In a draw latch, a loop links the lever on one lid to a sprung hook on the other and carries the whole closing pull.

- Lever end: a 2.5 mm pin crosses the lever, which is 19 mm wide, or 20.2 mm over the heads of a second pin that the loop must also pass.
- Hook end: a rounded hook 17 mm wide, with an inside radius of 3.2 mm, holds the loop's far side.
- Shut, the pin's axis and the centre of the hooked side are 37 mm apart.
- The loop must swing freely on its pin and be laid on and lifted off by a finger.
- The pull peaks at about 190 N in each closing, and at 270 N with the worst tolerances. Take it at the hook's two edges, since the hook is stiff across its width.
- It must keep bright without plating.
- Quantity: 120,000 a year.

Bent wire makes the bar, both legs and both eyes in one piece. The eyes are tight, 2.6 mm inside on a 2.5 mm pin, so the wire must be soft: 304 stainless, which also stays bright unplated.

The legs are 23.3 mm apart between centres. With 2.5 mm wire that leaves 20.8 mm inside, 0.3 mm a side past the pin heads. The corners have a 3 mm centreline radius, so the bar is straight for 17.3 mm and the 17 mm hook fits between them.

The bar decides the wire size. At 190 N each leg takes 95 N, 3.15 mm outside the hook's edge, or 299 Nmm. The wire's modulus is 1.53 mm³, giving 195 MPa against a yield of about 215. Wire of 2 mm would see nearly twice that.

At 270 N the figure is 278 MPa. The surface then yields a little, though the full section does not. A closing test must show that this is harmless and that the eyes do not open.

The model, in CadQuery:

```python
"""Latch loop. Its eyes lie on the x axis."""

from math import cos, dist, radians, sin
import cadquery as cq

LOOP_PIN = (-31.5, 7.1)
HOOK = (5.5, 5.2)
WIRE = 2.5
LOOP_W = 23.3
LOOP_R = 3
EYE_R = 2.55
EYE_BEND = 60
LOOP_L = dist(LOOP_PIN, HOOK)
EYE_NECK, EYE_WRAP = 2 * EYE_R * sin(radians(EYE_BEND)), 275

x = LOOP_W / 2
neck_angle = EYE_BEND - 90
tip_angle = neck_angle - EYE_WRAP


def eye_point(side, angle):
    """Point on the eye's centre line, at an angle from +y towards +z."""
    a = radians(angle)
    return cq.Vector(side * x, EYE_R * cos(a), EYE_R * sin(a))


def eye(side):
    """The eye's wrap and the neck that joins it to the loop."""
    half_bend = radians(EYE_BEND / 2)
    tip = eye_point(side, tip_angle)
    wrap_middle = eye_point(side, (tip_angle + neck_angle) / 2)
    joint = eye_point(side, neck_angle)
    neck_middle = cq.Vector(
        side * x, EYE_NECK - EYE_R * sin(half_bend), EYE_R * (cos(half_bend) - 1)
    )
    neck = cq.Vector(side * x, EYE_NECK, 0)
    if side < 0:
        return [
            cq.Edge.makeThreePointArc(tip, wrap_middle, joint),
            cq.Edge.makeThreePointArc(joint, neck_middle, neck),
        ]
    return [
        cq.Edge.makeThreePointArc(neck, neck_middle, joint),
        cq.Edge.makeThreePointArc(joint, wrap_middle, tip),
    ]


bow = (
    cq.Workplane("XY")
    .moveTo(-x, EYE_NECK)
    .lineTo(-x, LOOP_L - LOOP_R)
    .tangentArcPoint((LOOP_R, LOOP_R))
    .lineTo(x - LOOP_R, LOOP_L)
    .tangentArcPoint((LOOP_R, -LOOP_R))
    .lineTo(x, EYE_NECK)
    .wire()
    .val()
)
path = cq.Wire.assembleEdges(eye(-1) + bow.Edges() + eye(1))

a = radians(tip_angle)
start = cq.Plane(
    origin=eye_point(-1, tip_angle), xDir=(1, 0, 0), normal=(0, -sin(a), cos(a))
)
result = cq.Workplane(start).circle(WIRE / 2).sweep(path)
```
